The debris tray of a pool skimmer drains through its floor while it catches leaves and fine dirt. This is the filter in that floor.
- The floor is flat for 250 mm, starting 6 mm below its upper edge, and at least 161 mm wide between the walls. It curves away at both ends.
- Bars 8 mm wide cross it 93 and 171 mm from the upper edge, and one runs down the middle.
- The tray is moulded round the filter in PP, which shrinks 1.6 % afterwards. The filter must be held all round by 3 mm or more, also in the larger mould.
- Keep particles over 0.5 mm; let water through freely.
- 1.5 kg of wet leaves; rinsed with a hose.
- Chlorine, salt, sun.
- 20,000 a year.

Woven polyester with 150 micron openings holds far finer dirt than asked, and stands rinsing and chlorine. It is cut from the roll with a steel-rule die, which suits a flat outline and costs little.

The sheet is one plain rectangle, 150 x 236 mm. It starts 14 mm from the floor's upper edge and so stays on the flat part at both ends; on the curves it would wrinkle in the mould. At the sides it stops more than 5 mm short of the walls. Corners of 6 mm radius don't fray or fold as sharp ones would.

One sheet lies over all the bars, so there is one piece to lay in the mould instead of six. The windows stop 5.5 mm inside its edge. In the larger mould each end loses 118 x 0.016 = 1.9 mm of that, and 3.6 mm is still held. Spread over the sheet, 15 N of leaves presses with only 0.4 kPa.

The part in CadQuery (millimetres):

```python
"""Floor mesh."""

import cadquery as cq

MESH_THICK = 0.5

result = (
    cq.Workplane("XY")
    .center(0, (14 + 250) / 2)
    .rect(150, 250 - 14)
    .extrude(MESH_THICK)
    .edges("|Z")
    .fillet(6)
)
```
